- Wheel of a compound gear in a servo; it turns a steel pinion that is pressed to it and runs on the axle.
- Heights count downward from the bush above, on the wheel's own axis, in mm.
- Driven by 10 teeth, module 0.4, shift 0.4, 20 degrees, at 9.2 centre distance, available from 0.1 to 2.0. Reduction 3.5.
- Its own pinion: 13 teeth, module 0.4, shift 0.35, end turned down to 5.6. That end stands at 0.1 and takes the thrust on the bush, 3.2 across.
- Below, from 2.0 down: an 18 mm gear on an axis 11.3 away, and a drum on the driver's axis.
- The 18 mm gear's shaft passes this wheel, 7.2 across.
- 0.43 N m at stall, 230 rpm, greased, 100,000 a year.

Thickness comes from the gap: 1.4 mm, from 0.1 to 1.5 below the bush, leaves 0.5 mm over the gear and drum underneath.

A reduction of 3.5 means 35 teeth. With a shift of 0.15 the wheel is 14.92 mm across, which passes the neighbouring shaft by 11.3 - 3.6 - 7.46 = 0.24 mm; a much larger shift would touch it.

At stall the teeth carry 0.43 / 0.00716 = 60 N. Root bending is estimated at 190 MPa, against 310 yield for brass C360, so a turned and hobbed brass disc will do without hardening.

The centre is broached to the pinion's tooth form and 0.03 mm tight, so torque passes through teeth and not through friction. A 0.3 mm countersink underneath leads the pinion in. On top, a dish 6.8 mm across and 0.1 deep surrounds the pinion's steel end, which runs against the bush.

CAD program (CadQuery, mm):

```python
"""Third wheel. z = 0 is its underside, 1.5 below the bush, and z counts upward."""

import math
import cadquery as cq

LEAD_IN = 0.3
PRESSURE_ANGLE, BACKLASH = 20, 0.02
WHEEL_3, PINION_3 = (0.4, 35, 0.15), (0.4, 13, 0.35)
WHEEL_3_T = 1.4
STUB_3 = (5.6, 4.6)
STUB_PRESS = 0.03
DISH_D, DISH_DEPTH = 6.8, 0.1  # round the pinion's end in the third wheel


def polar(r, angle):
    return r * math.cos(angle), r * math.sin(angle)


def tip_d(gear):
    module, teeth, shift = gear
    return module * (teeth + 2 + 2 * shift)


def root_d(gear):
    module, teeth, shift = gear
    return module * (teeth - 2.5 + 2 * shift)


def half_tooth(gear, r):
    """Half the angle that an involute tooth fills at radius r."""
    module, teeth, shift = gear
    alpha, pitch_r = math.radians(PRESSURE_ANGLE), module * teeth / 2
    there = math.acos(min(1, pitch_r * math.cos(alpha) / r))
    thickness = module * (math.pi / 2 + 2 * shift * math.tan(alpha)) - BACKLASH
    return thickness / (2 * pitch_r) + math.tan(alpha) - alpha - math.tan(there) + there


def toothed(gear, outer_d=None, inner_d=None, thinner=0.0):
    """A gear's outline with a tooth on +x; between outer_d and inner_d, if they are given."""
    module, teeth, _ = gear
    top, foot = (outer_d or tip_d(gear)) / 2, (inner_d or root_d(gear)) / 2
    start = max(foot, module * teeth / 2 * math.cos(math.radians(PRESSURE_ANGLE)))
    pitch = 2 * math.pi / teeth

    def at(r, side, turn):
        return polar(r, turn * pitch + side * (half_tooth(gear, r) - thinner / (2 * r)))

    outline = cq.Workplane("XY").moveTo(*at(foot, -1, 0))
    for k in range(teeth):
        if start > foot:
            outline = outline.lineTo(*at(start, -1, k))
        outline = (
            outline.threePointArc(at((start + top) / 2, -1, k), at(top, -1, k))
            .threePointArc(polar(top, k * pitch), at(top, 1, k))
            .threePointArc(at((start + top) / 2, 1, k), at(start, 1, k))
        )
        if start > foot:
            outline = outline.lineTo(*at(foot, 1, k))
        outline = outline.threePointArc(polar(foot, (k + 0.5) * pitch), at(foot, -1, k + 1))
    return outline.close()


def stub_hole(gear, stub):
    """The broached hole that takes a pinion's turned-down teeth."""
    return toothed(gear, stub[0] - STUB_PRESS, stub[1], STUB_PRESS)


lead_in_r = STUB_3[1] / 2 + LEAD_IN
dish = cq.Workplane("XY", origin=(0, 0, WHEEL_3_T)).circle(DISH_D / 2).extrude(-DISH_DEPTH)

result = (
    toothed(WHEEL_3)
    .extrude(WHEEL_3_T)
    .cut(stub_hole(PINION_3, STUB_3).extrude(WHEEL_3_T))
    .cut(cq.Workplane(obj=cq.Solid.makeCone(lead_in_r, 0, lead_in_r)))
    .cut(dish)
)
```
